This is the closing half of a hollow float that keeps a pool cleaner upright. The other half is PP, round, 50 mm in diameter at the seam. From the seam plane it has a tongue standing 2.5 mm high and 48.5 mm in outer diameter.

Once closed, the float is never opened, and it must stay dry inside for years at 1.3 m of depth, in chlorinated water and sun. This half should displace at least 50 ml. Nothing stands within 60 mm above the seam. It bumps against ladders and walls now and then, so no corners, please. Volume: 30,000 a year.

The other half is PP, which hardly takes glue, so this one is PP too and the two are spin welded. The round seam allows that. Plain PP turns brittle in the sun, so this half, like the other, needs a grade stabilised against sunlight and chlorine.

The seat for the tongue is 48.0 mm in diameter, so 0.25 mm all round has to melt as the tongue goes in. That gives a sealed band along the wall and not just a line. A lead-in 48.6 mm wide and 0.6 mm deep centres the tongue first, and 0.5 mm of free depth above it takes the melt. A low bead outside backs the wall at the lead-in; above it the seat thins the wall to about 1 mm.

The shape is half an egg, 49.5 mm high, with 1.8 mm walls. It displaces about 65 ml and has no corner to catch. At 1.3 m the water presses with 0.013 MPa, so even the thin seat sees only 0.013 × 25 / 1 ≈ 0.3 MPa. The mould has two plates that part at the bead.

The model, in build123d:

```python
"""Float upper half."""

from build123d import *

LEAD_IN = 0.6
WELD_SHEAR = 0.25                   # a welded seam's tongue is this much larger than its seat, and melts away there
FLOAT_R = 25
FLOAT_UPPER = 49.5
FLOAT_WALL = 1.8
FLOAT_STEP = 2.5
FLOAT_SEAM_R = 24


def turned(*points):
    """A solid of revolution about z, from its (radius, z) corners."""
    with BuildPart() as solid:
        with BuildSketch(Plane.XZ):
            Polygon(*points, align=None)
        revolve(axis=Axis.Z)
    return solid.part


def dome(radius, height):
    """Half an egg on z = 0; a negative height hangs below."""
    with BuildPart() as solid:
        with BuildSketch(Plane.XZ):
            with BuildLine():
                Bezier((radius, 0), (radius, 0.56 * height), (0.6 * radius, height), (0, height))
                Polyline((0, height), (0, 0), (radius, 0))
            make_face()
        revolve(axis=Axis.Z)
    return solid.part


with BuildPart() as upper:
    add(dome(FLOAT_R, FLOAT_UPPER))
    add(turned((0, 0), (FLOAT_R + 0.4, 0), (FLOAT_R + 0.3, 0.8), (FLOAT_R - 1, 2), (0, 2)))
    add(dome(FLOAT_R - FLOAT_WALL, FLOAT_UPPER - FLOAT_WALL), mode=Mode.SUBTRACT)
    # its seat: a lead-in that centres the tongue, the wall that it melts into, and room for the melt above
    lead = FLOAT_SEAM_R + WELD_SHEAR + 0.05
    add(turned((0, 0), (lead, 0), (lead, LEAD_IN), (FLOAT_SEAM_R, LEAD_IN + 0.3), (FLOAT_SEAM_R, FLOAT_STEP + 0.5), (0, FLOAT_STEP + 0.5)), mode=Mode.SUBTRACT)

result = upper.part
```
